Design the cover over the rear of a mobile treatment chair's base, where the electronics sit. The datum is the top of a cross beam, at mid-width. The beam is 40 mm wide and has M6 threads at 185 and 250 mm on each side; posts of a push rail bolt down through the cover at 185. A control box reaches from 28 mm behind the datum to 157 ahead, 187 to each side, up to 77 below it, and gives off about 35 W. Its lid laps the walls all round and sheds drips. Its rear sockets, from 95 mm below the datum downward, stay reachable. Castor sockets stand 319 mm out, their tops 7 mm below. In front, from 173 mm ahead, lies a plastic base cover: 147 mm below the datum in the middle, rising from 150 mm out to about 80 below at 290. Side plates will close the ends. It is wiped with disinfectant daily and needs an earth connection. 150 a year.

Daily disinfectant and knocks from feet point to stainless 304, left without paint. One 1.5 mm sheet, laser-cut and folded four times, makes the whole cover, 642 mm wide so that it passes over the castor sockets. The side plates are welded on, and everything is polished together.

- The flat top lies directly on the beam, so the rail posts clamp the sheet between two solid faces.
- The rear edge stops 65 mm below the beam's top and leaves the sockets open.
- The front lip comes down to 3 mm above the base cover. It keeps its full depth to 150 mm each side, then tapers to 24 mm at 255, because the base cover's shoulders rise there.
- Four slots of 124 x 3 mm in the slope let the heat out.
- A 5.5 mm hole in the lip takes the earth screw.

The model, in FreeCAD:

```python
"""Hood. X points forward, Y to the left, Z up from the floor; the brief's datum, the beam's top at mid-width, lies at (-293, 0, 222.5)."""

import math
import FreeCAD as App
import Part
from FreeCAD import Vector

UP = Vector(0, 0, 1)
FORE = Vector(1, 0, 0)
LEFT = Vector(0, 1, 0)  # the patient's
SIDES = (-1, 1)  # right first
THIN = 1.5
CLEAR = {3: 3.4, 4: 4.5, 5: 5.5, 6: 6.6, 8: 9, 10: 11}
CASTOR = (-293, 297)
HOOD_HALF = 321
HOOD = [(-338, 157), (-333, 189), (-316, 224), (-249, 224), (-117, 150), (-99, 78)]
HOOD_LIP = (150, 255, 24)  # full depth to here, ends here, depth at its ends
HOOD_SLOTS, HOOD_SLOT = (-195, -65, 65, 195), (124, 3)
HOOD_SCREW_Y, HOOD_EARTH = 250, 26  # the earth screw lies this far down the lip
REAR_POST_Y = 185


def on_axis(xz, y=0):
    return Vector(xz[0], y, xz[1])


def outline(corners):
    """A face from (point, radius) corners; radius 0 leaves the corner sharp."""
    bends = []
    for (before, _), (point, r), (after, _) in zip(corners[-1:] + corners[:-1], corners, corners[1:] + corners[:1]):
        if r == 0:
            bends.append((point, None, point))
            continue
        back, ahead = (before - point).normalize(), (after - point).normalize()
        half = back.getAngle(ahead) / 2
        start = point + back * (r / math.tan(half))
        stop = point + ahead * (r / math.tan(half))
        middle = point + (back + ahead).normalize() * (r / math.sin(half) - r)
        bends.append((start, middle, stop))
    edges = []
    for (start, middle, stop), (following, _, _) in zip(bends, bends[1:] + bends[:1]):
        if middle is not None:
            edges.append(Part.Arc(start, middle, stop).toShape())
        edges.append(Part.LineSegment(stop, following).toShape())
    return Part.Face(Part.Wire(edges))


def strip(points, thickness):
    """The section of a folded sheet that lies to the right of the points; inside radius = thickness."""
    points = [on_axis(p) for p in points]
    ways = [(b - a).normalize() for a, b in zip(points, points[1:])]
    normals = [Vector(w.z, 0, -w.x) for w in ways]
    first, second = [(points[0], 0)], [(points[0] + normals[0] * thickness, 0)]
    for k, point in enumerate(points[1:-1]):
        inward = ways[k].cross(ways[k + 1]).y > 0
        mitre = (normals[k] + normals[k + 1]) * (thickness / (1 + normals[k].dot(normals[k + 1])))
        first.append((point, thickness * (2 if inward else 1)))
        second.append((point + mitre, thickness * (1 if inward else 2)))
    first.append((points[-1], 0))
    second.append((points[-1] + normals[-1] * thickness, 0))
    return outline(second + first[::-1])


def hood_face(k):
    """On the outside of the hood's face from corner k: X runs down it, Z out of it."""
    start, end = on_axis(HOOD[k]), on_axis(HOOD[k + 1])
    return App.Placement(start, App.Rotation(FORE, end - start))


def slot(x, y, length, width, depth):
    """A slot along X, centred on (x, y), that reaches depth to both sides of the XY plane."""
    r = width / 2
    h = length / 2 - r
    a, b = Vector(x - h, y - r, -depth), Vector(x + h, y - r, -depth)
    c, d = Vector(x + h, y + r, -depth), Vector(x - h, y + r, -depth)
    wire = Part.Wire([
        Part.LineSegment(a, b).toShape(),
        Part.Arc(b, Vector(x + h + r, y, -depth), c).toShape(),
        Part.LineSegment(c, d).toShape(),
        Part.Arc(d, Vector(x - h - r, y, -depth), a).toShape(),
    ])
    return Part.Face(wire).extrude(UP * (2 * depth))


slope, lip = hood_face(3), hood_face(4)
slope_length, lip_length = math.dist(*HOOD[3:5]), math.dist(*HOOD[4:6])
bend = slope.Rotation.multVec(FORE).getAngle(lip.Rotation.multVec(FORE))
set_back = 2 * THIN * math.tan(bend / 2)
full, end, depth = HOOD_LIP

section = strip(HOOD, THIN)
section.translate(LEFT * -HOOD_HALF)
hood = section.extrude(LEFT * (2 * HOOD_HALF))

for side in SIDES:
    notch = Part.makeBox(100, 100, 160, Vector(slope_length - set_back, side * (end + 50) - 50, -80))
    hood = hood.cut(notch.transformed(slope.toMatrix()))
    corners = [(lip_length, side * full), (lip_length, side * end), (depth, side * end)]
    triangle = Part.makePolygon([Vector(x, y, -3) for x, y in corners + corners[:1]])
    taper = Part.Face(triangle).extrude(UP * 6)
    hood = hood.cut(taper.transformed(lip.toMatrix()))

for y in HOOD_SLOTS:
    hood = hood.cut(slot(slope_length / 2, y, *HOOD_SLOT, 3).transformed(slope.toMatrix()))

for y in (REAR_POST_Y, HOOD_SCREW_Y):
    for side in SIDES:
        base = Vector(CASTOR[0], side * y, HOOD[2][1] - 2 * THIN)
        hood = hood.cut(Part.makeCylinder(CLEAR[6] / 2, 3 * THIN, base))

earth = Part.makeCylinder(CLEAR[5] / 2, 4 * THIN, Vector(HOOD_EARTH, 0, -2 * THIN))
hood = hood.cut(earth.transformed(lip.toMatrix()))

result = hood.removeSplitter()
Part.show(result)
```
